- Drives the waist of a painting robot. It runs free on its shaft during hand teaching, and is driven by a tooth clutch otherwise.
- Datum: the clutch's flat face, 86 mm in diameter. It has six M5 threads and three 5 mm dowels, which stand out 5 mm, all evenly spaced on a 75 mm circle, each dowel midway between two threads.
- Mating gear: internal, 72 teeth, module 2.5, 20°, with tooth spaces 0.1 mm wider than nominal. Its teeth lie 27 to 55 mm from the datum. Centre distance is 60.2 mm, set for 0.05 mm of backlash.
- Reduction: 3:1.
- Shaft: 30 mm, with a drawn-cup needle bearing, 37 mm outside and 38 mm long.
- Room ends 58 mm from the datum.
- Torque: 140 N m rated, 250 N m peak, both ways.
- Greased and enclosed; 60 a year.

Three to one against 72 teeth gives 24 teeth and a 60 mm pitch circle. At peak the teeth carry 250 / 0.03 = 8.3 kN. On a 24 mm face, with a form factor of 0.34, that is about 410 MPa at the root, so I use 42CrMo4 with hardened teeth.

The clutch flange is wider than the gear, so a hob could not run out. The teeth are cut on a gear shaper instead, and a 50 mm neck, 20 mm long and below the tooth roots, gives its cutter room. The bore is ground after hardening for the needle bearing. It leaves 8.4 mm of steel under the teeth.

The 8 mm flange takes six screws, whose heads pass just outside the tooth tips. Three slots, 1 mm longer than the dowels are wide, point at the centre. They centre the pinion without demanding an exact dowel circle.

The part in CadQuery (millimetres):

```python
"""Waist pinion. Solid under its hardened teeth; the clutch is screwed to a flange beyond the gear shaper's run-out, and centred by its dowels in three radial slots.
z = 0 is the toothed end; the datum, the clutch's face, lies at z = 52."""

from math import acos, cos, degrees, pi, radians, sin, tan
import cadquery as cq

LEAD_IN = 0.5
GRIP = 0.01
CLEAR = {5: 5.5}
NEEDLE = dict(D=37)
WHEEL_DOWEL = dict(d=5)
CLUTCH = dict(rotor=86)
PINION = dict(module=2.5, teeth=24, backlash=0.1, face=24, neck=50, flange=8, long=52, bolts=75, slot=1)


def polar(radius, angle):
    return radius * cos(radians(angle)), radius * sin(radians(angle))


def half_tooth(radius, module, teeth, backlash):
    """Half the angle, in radians, of a 20 degree involute tooth at this radius."""
    pitch_radius = module * teeth / 2
    pressure = acos(min(1, pitch_radius * cos(radians(20)) / radius))
    return (pi * module / 2 - backlash) / (2 * pitch_radius) + tan(radians(20)) - radians(20) - tan(pressure) + pressure


def gear_outline(module, teeth, root, tip, backlash):
    foot = module * teeth / 2 * cos(radians(20))
    radii = [foot + (tip - foot) * share for share in (0, 0.1, 0.3, 0.6, 1)]
    halves = [degrees(half_tooth(r, module, teeth, backlash)) for r in radii]
    pitch = 360 / teeth

    outline = cq.Workplane("XY").moveTo(*polar(root, -halves[0]))
    for k in range(teeth):
        middle = k * pitch
        rising = [polar(r, middle - half) for r, half in zip(radii, halves)]
        falling = [polar(r, middle + half) for r, half in zip(radii, halves)][::-1]
        outline = (
            outline.lineTo(*rising[0])
            .spline(rising[1:], includeCurrent=True)
            .threePointArc(polar(tip, middle), falling[0])
            .spline(falling[1:], includeCurrent=True)
            .lineTo(*polar(root, middle + halves[0]))
            .threePointArc(polar(root, middle + pitch / 2), polar(root, middle + pitch - halves[0]))
        )
    return outline.close()


p, radius = PINION, PINION["module"] * PINION["teeth"] / 2

flange = (
    cq.Workplane("XY", origin=(0, 0, p["long"] - p["flange"]))
    .circle(CLUTCH["rotor"] / 2)
    .extrude(p["flange"])
    .edges("%CIRCLE")
    .chamfer(LEAD_IN)
)
neck = (
    cq.Workplane("XY", origin=(0, 0, p["face"]))
    .circle(p["neck"] / 2)
    .extrude(p["long"] - p["flange"] - p["face"])
)

pinion = (
    gear_outline(p["module"], p["teeth"], radius - 1.25 * p["module"], radius + p["module"], p["backlash"])
    .extrude(p["face"])
    .union(neck)
    .union(flange)
)

# Bored with a lead-in at the toothed end.
pinion = (
    pinion.faces("<Z")
    .workplane(origin=(0, 0, 0))
    .hole(NEEDLE["D"] - GRIP)
    .faces("<Z")
    .edges(cq.selectors.RadiusNthSelector(0))
    .chamfer(LEAD_IN)
)

# Radial slots for the dowels, and the screws' holes between them.
pinion = (
    pinion.faces(">Z")
    .workplane(origin=(0, 0, p["long"]))
    .polarArray(p["bolts"] / 2, 60, 360, 3)
    .slot2D(WHEEL_DOWEL["d"] + p["slot"], WHEEL_DOWEL["d"])
    .cutBlind(-p["flange"])
    .faces(">Z")
    .workplane(origin=(0, 0, p["long"]))
    .polarArray(p["bolts"] / 2, 30, 360, 6)
    .hole(CLEAR[5], p["flange"])
)

result = pinion
```
